Design the upright plate that carries one end of a gantry robot's cross module. Heights are from its foot, x from its middle.

1. Cross module: lies against the plate's back face from height 646 to 706. Its two T-slots run at 654 and 698 and take M5 nuts. A 4 mm dowel stands 6 mm out of it at x = 0, height 676, and levels it.
2. Two ribs against the front face, centred on x = ±35, with M5 threads in their edges at heights 116, 244, 372 and 500. They end at 578.
3. One rib against the back face at x = 0, with M5 threads at 84, 212, 340 and 468. It ends at 644. At 625 an M5 screw passes through it from behind and needs a thread in the plate.
4. Base plate below: M6 screws at x = ±49 enter the foot by 10.5 mm.
5. Load: 1,350 N, up or down, 130 mm behind the back face.
6. Screw heads must not stand out where a neighbour bears.

Sixty are needed a year.

Ribs on both faces give the stiffness, so the plate's job is to join them and hold the module. A milled 12 mm plate of 6061-T6, 118 mm wide and 706 mm high, does this and ends flush with the module's top.

Above the ribs the plate is alone. The load bends it with 1,350 N × 0.136 m = 184 N m. Across the lower pair of module screws, with 99 mm of width left, that gives about 77 MPa, well under the alloy's yield.

Four M5 holes at x = ±29 meet the T-slots. They and the row for the rear rib are counterbored from the front; the eight for the front ribs are counterbored from the back. All are 5.5 mm deep for 5 mm heads. The thread at 625 is blind, 8.3 mm deep, and the 4.02 mm dowel hole stops short of the front face.

The model, in CadQuery:

```python
"""Left column. Its front is the face z = PLATE."""

import math
import cadquery as cq

PITCH = {5: 0.8, 6: 1.0}
CLEARANCE = {5: 5.5}
COUNTERBORE = {5: 9.5}
DOWEL_SLIP = 4.02
DOWEL_HOLE = 7.5
SLOT_INSET = 8
HALF = 30
PLATE, PLATE_SINK = 12, 5.5
BRIDGE_Z = 688
WIDTH, RIBS, HEAD = 118, 35, 29
COLUMN_HEIGHT = BRIDGE_Z + HALF - PLATE
ROW_FIRST = 84
ROW_PITCH = 128
ROW_COUNT = 4
SPINE_SCREW, SPINE_TAP = 625, 8.3
FOOT_TAP = 13
ROW = [ROW_FIRST + k * ROW_PITCH for k in range(ROW_COUNT)]
BOTH = (-1, 1)

FRONT = cq.Workplane("XY", origin=(0, 0, PLATE))
BACK = cq.Workplane("back")
FOOT = cq.Workplane("XZ")


def tapped(body, face, points, size, depth):
    """A blind thread, drilled two pitches deeper."""
    return (
        body.copyWorkplane(face)
        .pushPoints(points)
        .hole(size - PITCH[size], depth + 2 * PITCH[size])
        .copyWorkplane(face)
        .pushPoints(points)
        .hole(size, depth)
    )


def counterbored(body, face, points, size, sink):
    return (
        body.copyWorkplane(face)
        .pushPoints(points)
        .cboreHole(CLEARANCE[size], COUNTERBORE[size], sink)
    )


def pointed(y, d, depth, angle=118):
    """A blind hole that ends in its drill's point."""
    tip = d / 2 / math.tan(math.radians(angle / 2))
    return (
        cq.Workplane("XZ", origin=(0, y, 0))
        .polyline([(0, 0), (d / 2, 0), (d / 2, depth), (0, depth + tip)])
        .close()
        .revolve(360, (0, 0), (0, 1))
    )


slot_lines = [side * (HALF - SLOT_INSET) for side in BOTH]
column_head_holes = [(side * HEAD, BRIDGE_Z - PLATE + slot) for slot in slot_lines for side in BOTH]
column_row_holes = [(0, y) for y in ROW]
column_rib_holes = [(side * RIBS, y + ROW_PITCH / 4) for side in BOTH for y in ROW]
column_foot_holes = [(side * (WIDTH / 2 - 10), PLATE / 2) for side in BOTH]

column = cq.Workplane("XY").box(WIDTH, COLUMN_HEIGHT, PLATE, centered=(True, False, False))
column = counterbored(column, FRONT, column_head_holes + column_row_holes, 5, PLATE_SINK)
column = counterbored(column, BACK, column_rib_holes, 5, PLATE_SINK)
column = tapped(column, FOOT, column_foot_holes, 6, FOOT_TAP)
column = tapped(column, BACK, [(0, SPINE_SCREW)], 5, SPINE_TAP)
# The dowel hole levels the cross module.
column = column.cut(pointed(BRIDGE_Z - PLATE, DOWEL_SLIP, DOWEL_HOLE))

result = column
```
